Job: carry a drone's motor at the end of four rods. Datum: rotor axis at the height of the motor's seat, x outward from the hub, z up.

**Motor.** Its base is 28 mm across. It has four M3 threads 3.5 mm deep: two on a 16 mm circle at 45° and 225°, two on a 19 mm circle at 135° and 315°. Four 5 mm air inlets lie at radius 9, on the x and y axes. The shaft's end needs 8 mm free at the centre. The base gets hot.

**Rods.** 3 mm, at y = ±16.5, coming from the hub. At x = 0 the upper pair is at z = -4.6 and falls outward by 1°; the lower pair is at z = -9.3 and rises by 10°. They end at x = 6.4 and x = 0.7.

**Load.** 22 N upward on the axis, 0.17 N m about it.

160 a year, for dry outdoor use.

Heat settles the material: ASA keeps its shape at a higher temperature than PETG, though it needs a hotter bed to print. It is printed solid, as 160 a year won't carry a mould.

The rods lie in two pairs, so each side gets one lug, 6.5 mm wide, with both sockets in it. It is 16 mm deep at the root and tapers by 11°, following the lower rod. The sockets are blind, so the rods stop on their floors, and a 2 mm port from below feeds epoxy to both.

A 4.6 mm seat joins the lugs. An M3 x 8 screw then reaches 3.4 mm into the motor's 3.5 mm thread. Holes under the air inlets keep the motor's cooling open. At the weakest line across these holes 11.4 mm of width is left, and 22 N over the 26 mm span gives about 4 MPa.

The root face goes on the bed. That puts the sockets upright and lets the seat bend along its layers.

The part in CadQuery (millimetres):

```python
"""Motor mount."""

import math
import cadquery as cq

MOTOR_R = 360  # hub axis to rotor axis
HUB_R = 95  # hub axis to the panels' outer faces
FLOOR_Z = 145  # underside of the hub
PLATE_T = 2
PANEL_H = 66
FLOOR_TOP = FLOOR_Z + PLATE_T
HUB_MID = FLOOR_TOP + PANEL_H / 2
SEAT_Z = 208  # motor seats
M3_CLEAR = 3.4
LEAD_IN = 0.4
PLAY = 0.3  # between a printed piece and what goes into it
ROD_D = 3  # an arm's second mode lies among the rotors' hover speeds, so the propellers are balanced before they are fitted
ROD_L = 282
ROD_SOCKET = ROD_D + PLAY  # leaves a bond line of 0.15
ROD_STOP = 1.4  # floor of the panel's upper sockets
GLUE_PORT = 2  # epoxy is injected with the arm dry-fitted in its jig, and drives the air out at the mouths
ROD_Y = 16.5
ROD_ROOT = 28  # above and below the panel's middle
UPPER_SLOPE = -1
LOWER_SLOPE = 10
RODS = [(side, level) for level in (1, -1) for side in (-1, 1)]
TRUSS_W = 39
MOUNT_BACK = 17  # rotor axis to the mount's root face
MOUNT_FRONT = 13
MOUNT_T = 4.6  # leaves 3.4 of an M3 x 8 for the motor's foot
LUG_W = 6.5
LUG_TIP = 21
LUG_R = 4
LUG_H = 16
LUG_SLOPE = 11
SHAFT_RELIEF = 8
MOTOR_VENT_R, MOTOR_VENT_D = 9, 5  # four air inlets through the seat and the motor's base
BLOCK_DEPTH = 12
MOTOR_SCREWS = [(span / 2 * math.cos(math.radians(a)), span / 2 * math.sin(math.radians(a))) for span, a in ((16, 45), (19, 135), (16, 225), (19, 315))]  # standard 16 x 19 foot, M3
SINK_ANGLE = 82


def tan(degrees):
    return math.tan(math.radians(degrees))


def rod_z(level, x):
    """Height of an upper (1) or lower (-1) rod at x from the hub's axis."""
    return HUB_MID + level * ROD_ROOT + (x - HUB_R) * tan(UPPER_SLOPE if level > 0 else LOWER_SLOPE)


def rod_plane(side, level, x, origin=(0, 0, 0)):
    """Square to a rod at x, its z toward the hub."""
    slope = tan(UPPER_SLOPE if level > 0 else LOWER_SLOPE)
    return cq.Plane(cq.Vector(x, side * ROD_Y, rod_z(level, x)) - cq.Vector(origin), xDir=(0, 1, 0), normal=(-1, 0, -slope))


def rod_root(side, level, origin=(0, 0, 0)):
    """At a rod's inner end: an upper rod stops on its socket's floor, and a lower one ends at the back of its block."""
    return rod_plane(side, level, HUB_R - BLOCK_DEPTH + ROD_STOP * (level > 0), origin)


MOUNT_ORIGIN = (MOTOR_R, 0, SEAT_Z)

tip_h = LUG_H - (MOUNT_BACK + LUG_TIP) * tan(LUG_SLOPE)
lugs = (  # a lug takes the upper and the lower rod of its side
    cq.Workplane("XZ", origin=(0, -TRUSS_W / 2, 0))
    .polyline([(-MOUNT_BACK, -LUG_H), (LUG_TIP, -tip_h), (LUG_TIP, 0), (-MOUNT_BACK, 0)])
    .close()
    .extrude(-LUG_W)
    .edges("|Y")
    .edges(">X")
    .fillet(LUG_R)
    .mirror("XZ", union=True)
)
seat = (
    cq.Workplane("XY")
    .moveTo((MOUNT_FRONT - MOUNT_BACK) / 2, 0)
    .rect(MOUNT_BACK + MOUNT_FRONT, TRUSS_W - LUG_W)
    .moveTo(0, 0)
    .circle(SHAFT_RELIEF / 2)
    .pushPoints(MOTOR_SCREWS)
    .circle(M3_CLEAR / 2)
    .polarArray(MOTOR_VENT_R, 0, 360, 4)
    .circle((MOTOR_VENT_D + PLAY) / 2)
    .extrude(-MOUNT_T)
)
mount = lugs.union(seat)

socket_r = ROD_SOCKET / 2
sink_r = socket_r + LEAD_IN
sink_depth = LEAD_IN / tan(SINK_ANGLE / 2)
for rod in RODS:
    mouth, start = rod_plane(*rod, MOTOR_R - MOUNT_BACK, MOUNT_ORIGIN), rod_root(*rod, MOUNT_ORIGIN)
    depth = ROD_L - (mouth.origin - start.origin).Length  # the rod's end stops on the socket's floor
    socket = (
        cq.Workplane(mouth)
        .transformed(rotate=(90, 0, 0))
        .polyline([(0, ROD_D), (sink_r, ROD_D), (sink_r, 0), (socket_r, -sink_depth), (socket_r, -depth), (0, -depth)])
        .close()
        .revolve(360, (0, 0), (0, 1))
    )
    mount = mount.cut(socket)

ports = (  # from below, through both sockets of a lug
    cq.Workplane("XY", origin=(-GLUE_PORT, 0, -MOUNT_T))
    .rarray(1, 2 * ROD_Y, 1, 2)
    .circle(GLUE_PORT / 2)
    .extrude(-LUG_H)
)

result = mount.cut(ports)
```
